An encoder's circuit board has to stand over a spinning glass disc, centred on the motor's axis without play, because it carries the optical sensor. Datum is the top of the bracket's turned boss, rearward positive.

The boss is 41 mm in diameter and drops 3.5 mm to the bracket's face. It has M2 threads at radius 18.3 mm, at 30°, 150° and 270°, and the board has 2.5 mm holes at the same places. The board is 42 mm across and 1.6 mm thick, with its underside at 8 mm. The disc is 30 mm across and turns between 5 and 6 mm.

The cover leaves 46 mm of diameter. Loads are only vibration and the push of a small plug into the board. Expect 95 °C. Please plan for 100,000 a year.

Zero play on two diameters would need tight limits on a plain moulded ring. Instead, small ribs crush as the parts go together. PBT-GF30 stays stiff at 95 °C, and at this volume injection moulding is the cheap way to form the ribs.

The part is a ring with a 1.6 mm wall, 44.6 mm across. A 2 mm skirt surrounds the boss with 0.2 mm of play a side, and a 1.2 mm rim does the same round the board. At each level three crush ribs of 0.5 mm radius take up that play; they taper at the free end so that the parts start easily. Crests exactly on 41 and 42 mm would have no squeeze, and a boss or board slightly under size would have play. So all six ribs stand 0.15 mm further in, with their crests on 40.7 and 41.7 mm.

Three posts, 4.8 mm wide, join the wall and set the 8 mm height. Their holes are 2.5 mm, opening to 2.7, so one long M2 screw at each clamps board and support together. The posts reach in to radius 15.9 mm, which leaves 0.9 mm to the disc.

The part in CadQuery (millimetres):

```python
"""Board support. A ring round the disc. Three crush ribs centre its skirt on the bracket's turned boss, and three more the board in its rim, without play."""

import math
import cadquery as cq

FRAME_END_Z = 51
BOSS_D = 41
BOSS_TOP = 10
BOSS_Z = FRAME_END_Z + BOSS_TOP
BOARD_Z = 69
BOARD_D = 42
BOARD_HOLE = 2.5
BOARD_SCREW_R, BOARD_SCREW_ANGLE = 18.3, 30
SUPPORT_WALL, SUPPORT_SKIRT, SUPPORT_RIM, SUPPORT_PLAY, POST_D = 1.6, 2, 1.2, 0.4, 4.8
CRUSH_RIB_R, CRUSH = 0.5, 0.15  # the boss and the board crush each rib by the second figure


def tan(degrees):
    return math.tan(math.radians(degrees))


def turned(*corners):
    """A half section, from (radius, z) corners, revolved about the axis."""
    return cq.Workplane("XZ").polyline(corners).close().revolve(360, (0, 0), (0, 1))


def crush_rib(length):
    """Tapered at its free end; drawn as moulded"""
    return turned((0, 0), (CRUSH_RIB_R, 0), (CRUSH_RIB_R, 0.6 * length), (CRUSH_RIB_R / 3, length), (0, length))


def at_screws(body, radius):
    """Three copies of a body, at the angles of the board's screws."""
    shape = body.val()
    return (
        cq.Workplane("XY")
        .polarArray(radius, BOARD_SCREW_ANGLE, 360, 3)
        .eachpoint(lambda loc: shape.moved(loc))
    )


height, post, inner = BOARD_Z - BOSS_Z, POST_D / 2, BOSS_D / 2 + SUPPORT_PLAY / 2
outer, rim, lean = inner + SUPPORT_WALL, BOARD_D / 2 + SUPPORT_PLAY / 2, height * tan(0.7)

support = turned(
    (inner + 0.3, -SUPPORT_SKIRT),
    (outer - 0.05, -SUPPORT_SKIRT),
    (outer, 0),
    (outer - lean, height + SUPPORT_RIM),
    (rim + 0.05, height + SUPPORT_RIM),
    (rim, height),
    (inner + lean, height),
    (inner, 0),
    (inner, 0.5 - SUPPORT_SKIRT),
)

# screw posts, with a foot that joins the ring
flank = [(-post, post), (post - 0.1, post), (post - 0.1, post + 1.5), (post + 0.6, post + 1.5)]
corners = [(x, -y) for x, y in flank] + flank[::-1]
profile = (
    cq.Sketch()
    .polygon(corners + corners[:1])
    .vertices("<X")
    .fillet(post - 0.2)
    .reset()
    .vertices(cq.selectors.BoxSelector((post - 0.3, -post - 0.5, -1), (post + 0.2, post + 0.5, 1)))
    .fillet(1)
    .reset()
)
screw_post = cq.Workplane("XY").placeSketch(profile).extrude(height, taper=0.7)
screw_hole = cq.Workplane(obj=cq.Solid.makeCone(BOARD_HOLE / 2, BOARD_HOLE / 2 + 0.1, height))
support = support.union(at_screws(screw_post.solids(), BOARD_SCREW_R))
support = support.cut(at_screws(screw_hole, BOARD_SCREW_R))

for diameter, z, length in ((BOSS_D, 0, 0.5 - SUPPORT_SKIRT), (BOARD_D, height, SUPPORT_RIM - 0.1)):
    rib = crush_rib(length).translate((0, 0, z))
    support = support.union(at_screws(rib, diameter / 2 - CRUSH + CRUSH_RIB_R))

result = support
```
